Housing of a pneumatic rotary table: two rack pistons drive an upright pinion between them. Datum: base z = 0, table axis x = y = 0, pistons along y. Sizes in mm.
- Pistons: cylinders 21 across at x ±16.5, z 18.5; length 73, travel 29; 0.6 MPa. Air passages: 3, at x ±26.7, z 29.
- Bearings: 47 × 9 from z 34; 21 × 5 from z 4. Between them: pinion 20.8, flange 34.5 (z 31 to 34).
- Retainer above z 40.2: M4 at radius 28; 0, ±45, 135, 180, 225°.
- Covers: M5 at x ±12.75, z 34.4 and ±27.3, 5.6; dowels 2.5 at ±21.5, 3.5.
- Machine: M8 from above or M10 from below, y ±42; spigot 22 H9 × 3; 4 pin, y −28.
- Top: M6 at ±18.5, ±42; 4 pin, radius 39, −45°.
- Switches: 4 round, x ±32.8, z 11.3 and 25.2.
- 20,000 a year.

Cylinders, passages and switch slots all run along y, so one aluminium 6063-T6 extrusion brings them. At 20,000 a year its die pays. Sawing, milling and boring do the rest, and the body is anodised.

The length is 103 mm: piston 73, travel 29, and 0.5 spare at each end. The mounting holes are 8.6 mm, which taps M10 and passes M8. The M6 holes come closest to the pressurised ends of the cylinders: 9.6 deep, they leave 40 − 9.6 − 29 = 1.4 mm. As a tube wall, that sees 0.6 × 21 / (2 × 1.4) = 4.5 MPa. Their floors must be milled flat, as drawn: a 118° drill point would go 1.5 mm deeper and leave under 0.1 mm. The M4 holes at 0 and 180° need flat floors too, for they end only 40 − 8.7 − 30.5 = 0.8 mm above the air passages.

The gear room is 21.6 mm across, clear of the pinion, and opens sideways into both cylinders so that the racks can mesh. A 43 mm shoulder leaves 2 mm under the upper bearing's outer ring, and a 1 mm lip carries the lower one.

The cylinders are bored last, from the pinion's axis, so the mesh does not depend on the extrusion. Their mouths open to 22 mm to lead the seals in.

CAD program (CadQuery, mm):

```python
"""Body."""

from math import cos, radians, sin, tan
import cadquery as cq

M4 = (4, 0.7, 3.3)
M5 = (5, 0.8, 4.2)
M6 = (6, 1, 5)
M10 = (10, 1.5, 8.6)
edge_break = 0.3
bore_over = 0.02
body_w, body_l, body_h, body_chamfer = 70, 103, 40, 0.5
channel_w, channel_depth = 27, 0.5
bore_d, bore_x, bore_z = 21, 16.5, 18.5
bore_lead = 0.5  # 30 degree lead-in for the seals
passage_d, passage_x, passage_z = 3, 26.7, 29
groove_d, groove_mouth, groove_x, groove_zs = 4.2, 3, 32.8, (11.3, 25.2)  # round groove for 4 mm switches
flute_w, flute_depth = 6, 1
mount_y, mount_cbore_d, mount_cbore_depth, mount_thread = 42, 14, 8.5, 15
top_hole_x, top_thread, top_drill = 18.5, 8, 9.6
slot_w, slot_l, slot_depth = 4 + bore_over, 5.5, 4.5  # 4 H9 pin seats
top_slot_r, top_slot_angle, base_slot_r = 39, -45, 28
centring_d, centring_depth = 22 + bore_over, 3  # 22 H9
gear_room_d, lip_d, flange_room_d, flange_room_z = 21.6, 18.5, 43, 30.3
cover_thread, cover_drill = 8.7, 10
ring_thread, ring_drill = 7.6, 8.7
main_od = 47
main_z = 34
foot_od = 21
foot_w = 5
foot_z = 4
foot_seat_d = foot_od - 0.01
upper_screw_x, lower_screw_x, screw_inset = 12.75, 27.3, 5.6
cover_screws = [(side * x, z) for x, z in ((upper_screw_x, body_h - screw_inset), (lower_screw_x, screw_inset)) for side in (-1, 1)]
cover_pin_d, cover_pin_x, cover_pin_z = 2.5, 21.5, 3.5  # two dowels locate each cover and its seal on the body's end
cover_pins = [(side * cover_pin_x, cover_pin_z) for side in (-1, 1)]
cover_pin_press_d = cover_pin_d - 0.01
blind_end = cq.Plane(origin=(0, -body_l / 2, 0), xDir=(1, 0, 0), normal=(0, -1, 0))
port_end = cq.Plane(origin=(0, body_l / 2, 0), xDir=(-1, 0, 0), normal=(0, 1, 0))
top = cq.Plane(origin=(0, 0, body_h), xDir=(1, 0, 0), normal=(0, 0, 1))
base = cq.Plane(origin=(0, 0, 0), xDir=(1, 0, 0), normal=(0, 0, -1))
ring_screw_r, ring_screw_angles = 28, (-45, 0, 45, 135, 180, 225)
dowel_depth = 5


def polar(r, angle):
    return r * cos(radians(angle)), r * sin(radians(angle))


def chamfered_hole(part, plane, points, d, depth):
    """Blind holes with a 45 degree chamfer on their mouths."""
    return (
        part.copyWorkplane(cq.Workplane(plane))
        .pushPoints(points)
        .cskHole(d, d + 2 * edge_break, 90, depth)
    )


def tapped_hole(part, plane, points, thread, thread_depth, drill_depth):
    """Countersunk threads and their tap drills."""
    major, _, core = thread
    return (
        chamfered_hole(part, plane, points, major, thread_depth)
        .pushPoints(points)
        .hole(core, drill_depth)
    )


# Block, chamfered along its length and across the ends of top and base
block = cq.Workplane("XY").box(body_w, body_l, body_h, centered=(True, True, False))
body = block.edges("|Y").chamfer(body_chamfer).intersect(block.edges("|X").chamfer(body_chamfer))

# Channel in the top
body = body.cut(
    cq.Workplane("XZ")
    .polyline([
        (-channel_w / 2, body_h), (channel_w / 2, body_h),
        (channel_w / 2 - channel_depth, body_h - channel_depth),
        (-channel_w / 2 + channel_depth, body_h - channel_depth),
    ])
    .close()
    .extrude(body_l, both=True)
)

# Flutes, switch grooves, cylinders and passages on both sides
flute_floor = flute_w / 2 - flute_depth / tan(radians(60))
for side in (-1, 1):
    flute = (
        cq.Workplane("XZ")
        .polyline([
            (side * body_w / 2, bore_z - flute_w / 2),
            (side * body_w / 2, bore_z + flute_w / 2),
            (side * (body_w / 2 - flute_depth), bore_z + flute_floor),
            (side * (body_w / 2 - flute_depth), bore_z - flute_floor),
        ])
        .close()
        .extrude(body_l, both=True)
    )
    grooves = (
        cq.Workplane("XZ")
        .pushPoints([(side * groove_x, z) for z in groove_zs])
        .circle(groove_d / 2)
        .extrude(body_l, both=True)
    )
    mouths = (
        cq.Workplane("XZ")
        .pushPoints([(side * body_w / 2, z) for z in groove_zs])
        .rect(groove_d, groove_mouth)
        .extrude(body_l, both=True)
    )
    bore = cq.Workplane("XZ").center(side * bore_x, bore_z).circle(bore_d / 2).extrude(body_l, both=True)
    passage = cq.Workplane("XZ").center(side * passage_x, passage_z).circle(passage_d / 2).extrude(body_l, both=True)
    body = body.cut(flute).cut(grooves).cut(mouths).cut(bore).cut(passage)

# Centring bore, both bearing seats and the gear room between them
foot_top = foot_z + foot_w
body = body.cut(
    cq.Workplane("XZ")
    .polyline([
        (0, 0), (centring_d / 2 + edge_break, 0), (centring_d / 2, edge_break), (centring_d / 2, centring_depth),
        (lip_d / 2, centring_depth), (lip_d / 2, foot_z), (foot_seat_d / 2, foot_z), (foot_seat_d / 2, foot_top - edge_break),
        (gear_room_d / 2, foot_top), (gear_room_d / 2, flange_room_z), (flange_room_d / 2, flange_room_z),
        (flange_room_d / 2, main_z), (main_od / 2, main_z), (main_od / 2, body_h - edge_break),
        (main_od / 2 + edge_break, body_h), (0, body_h),
    ])
    .close()
    .revolve(360, (0, 0, 0), (0, 1, 0))
)

# Mounting holes: for M8 bolts from above or M10 from below
mounts = [(0, side * mount_y) for side in (-1, 1)]
body = (
    body.copyWorkplane(cq.Workplane(top))
    .pushPoints(mounts)
    .cboreHole(M10[2], mount_cbore_d, mount_cbore_depth)
)
body = chamfered_hole(body, base, mounts, M10[0], mount_thread)
top_holes = [(x, y) for x in (-top_hole_x, top_hole_x) for y in (-mount_y, mount_y)]
body = tapped_hole(body, top, top_holes, M6, top_thread, top_drill)
ring_screws = [polar(ring_screw_r, angle) for angle in ring_screw_angles]
body = tapped_hole(body, top, ring_screws, M4, ring_thread, ring_drill)

# Pin seats in top and base
body = body.cut(
    cq.Workplane(top)
    .center(*polar(top_slot_r, top_slot_angle))
    .slot2D(slot_l, slot_w, top_slot_angle)
    .extrude(-slot_depth)
)
body = body.cut(
    cq.Workplane("XY")
    .center(0, -base_slot_r)
    .slot2D(slot_l, slot_w, 90)
    .extrude(slot_depth)
)

# Both ends: cover screws, dowels and the cylinders' lead-ins
lead_in = cq.Solid.makeCone(
    bore_d / 2 + bore_lead, bore_d / 2, bore_lead / tan(radians(30)),
    cq.Vector(0, 0, 0), cq.Vector(0, 0, -1),
)
for end in (blind_end, port_end):
    body = tapped_hole(body, end, cover_screws, M5, cover_thread, cover_drill)
    body = chamfered_hole(body, end, cover_pins, cover_pin_press_d, dowel_depth)
    body = (
        body.copyWorkplane(cq.Workplane(end))
        .pushPoints([(-bore_x, bore_z), (bore_x, bore_z)])
        .cutEach(lambda loc: lead_in.moved(loc), True)
    )

result = body
```
